This is the stiff body inside one half of a pool robot's scrubbing roller, turning at about 100 rpm under water with up to 0.3 N m; 240,000 are needed a year. From its inner end, the roller is 136 mm long. At the outer end it is driven by a hexagon that reaches 12 mm in and must slide in at assembly; it tapers from 10.0 mm across flats at the mouth to 9.7 at its tip. At the inner end a plug with a journal is pressed 8 mm deep into a bore of about 37 mm. A soft sleeve covers the whole length and must neither slip nor turn: its bore is 40.0 mm at the inner end and 37.2 at the outer, with two opposite grooves reaching 1.5 mm beyond the bore, 5.1 mm wide at the inner end and 2.6 at the outer. The sleeve has 4 mm cross holes 23 and 82 mm from the inner end, a quarter turn from the grooves. The roller must flood and drain by itself.

A long hollow part is easiest to mould if it tapers, and the sleeve's bore already does. So I make a PP tube with a 2 mm wall, 41.0 mm across at the inner end and 38.2 at the outer, 1 mm over the sleeve's bore, which stretches on and grips. Two keys stand 1 mm proud and narrow from 5 to 2.5 mm to fill the grooves. They carry the torque: 0.3 N m at 20 mm radius is only 15 N.

The inner end stays open for the plug and for the mould's core. The outer end is closed by a 2.5 mm wall with a hexagon socket, 10.2 mm across at the mouth, 9.9 at the bottom and 12.5 deep, with a wide lead-in so the drive finds its way in. The socket tapers as the drive does, so 0.2 mm of play is left all the way down.

Cross holes of 4 mm line up with the sleeve's. Two more in the closed end drain it when it stops with the others level.

CAD program (build123d, mm):

```python
"""Brush core, built about z, which counts from the robot's middle: the inner end is at z = 7, the outer end at z = 143."""

import math
from build123d import *

ADD = Mode.ADD
CUT = Mode.SUBTRACT
WALL = 2.5  # of the closed end; the tube's wall is 2
DRAFT = 1
TAPER = 0.6
BRUSH_IN, BRUSH_OUT = 7, 143
CORE_R = 20.5
BRUSH_HOLES, BRUSH_HOLE_D = [(0, 30), (0, 89)], 4  # through sleeve and core, which floods and drains by them
HEX = 10


def rounded(width, length, radius, x=0, y=0):
    with BuildSketch() as outline:
        with Locations((x, y)):
            RectangleRounded(width, length, radius)
    return outline.sketch


def polygon(points, radius=0):
    clockwise = sum(Vector(a).cross(Vector(b)).Z for a, b in zip(points, [*points[1:], points[0]])) < 0
    with BuildSketch() as outline:
        with BuildLine():
            Polyline(*(points[::-1] if clockwise else points), close=True)
        make_face()
        if radius:
            fillet(outline.vertices(), radius)
    return outline.sketch


def drafted(outline, start, end, draft=DRAFT, on=Plane.XY):
    """The outline, true to size at start, extruded along the plane's normal to end; it narrows by the draft."""
    face, height = outline.face(), abs(end - start)
    if draft < 0:
        return drafted(Face(face.outer_wire().offset_2d(lean(height, -draft), Kind.INTERSECTION)), end, start, -draft, on)
    face = face if face.normal_at().Z > 0 else -face
    solid = Solid.extrude_taper(face, (0, 0, height), draft) if draft else Solid.extrude(face, (0, 0, height))
    return on.offset(start) * (solid if end > start else solid.mirror(Plane.XY))


def pad(outline, start, end, draft=DRAFT, on=Plane.XY, mode=ADD):
    add(drafted(outline, start, end, draft, on), mode=mode)


def pegs(spots, d, start, end, draft=DRAFT, on=Plane.XY):
    """Round pegs of diameter d at start, narrowing toward end."""
    tip = d / 2 - abs(end - start) * math.tan(math.radians(draft))
    places = [Plane(on.from_local_coords((x, y, start)), on.x_dir, on.z_dir * math.copysign(1, end - start)) for x, y, *_ in spots]
    return [Solid.make_cone(d / 2, tip, abs(end - start), p) if draft else Solid.make_cylinder(d / 2, abs(end - start), p) for p in places]


def bore(spots, d, start, end, draft=0, on=Plane.XY):
    add(pegs(spots, d, start, end, draft, on), mode=CUT)


def lead_in(spots, d, mouth, way, on=Plane.XY, size=0.4):
    bore(spots, d + 2 * size, mouth, mouth + way * size, 45, on)


def turned(profile, at=(0, 0), mode=ADD):
    """A profile of (radius, z), revolved about an upright axis."""
    revolve(Plane.XZ.shift_origin((at[0], 0, 0)).offset(-at[1]) * polygon(profile), Axis((*at, 0), (0, 0, 1)), mode=mode)


def lean(height, draft=DRAFT):
    return height * math.tan(math.radians(draft))


CENTRE = [(0, 0)]


def hexagon(across):
    with BuildSketch() as outline:
        RegularPolygon(across / 2, 6, major_radius=False)
    return outline.sketch


def core_r(z):
    return CORE_R - lean(z - BRUSH_IN, TAPER)


def core_keys(play):
    return [Solid.make_loft([(Pos(0, 0, z) * Rot(0, 0, turn) * rounded(3, w + 2 * play, 0.4, core_r(z) - 0.5 + play)).wire() for z, w in ((BRUSH_IN, 5), (BRUSH_OUT, 2.5))], True) for turn in (0, 180)]


inner, web = lambda z: core_r(z) - 2, BRUSH_OUT - WALL
with BuildPart() as core:
    turned([(inner(BRUSH_IN), BRUSH_IN), (core_r(BRUSH_IN), BRUSH_IN), (core_r(BRUSH_OUT), BRUSH_OUT), (0, BRUSH_OUT), (0, web - 10), (HEX / 2 + 2.8, web - 10), (HEX / 2 + 3, web), (inner(web), web)])
    add(core_keys(0))
    pad(hexagon(HEX + 0.2), BRUSH_OUT, web - 11, TAPER, mode=CUT)
    lead_in(CENTRE, HEX + 1, BRUSH_OUT, -1, size=0.8)
    bore(BRUSH_HOLES, BRUSH_HOLE_D, -CORE_R - 1, CORE_R + 1, on=Plane.XZ)
    bore([(s * (inner(web) - 2.5), 0) for s in (-1, 1)], BRUSH_HOLE_D, web, BRUSH_OUT)  # for where it stops with those level

result = core.part
```
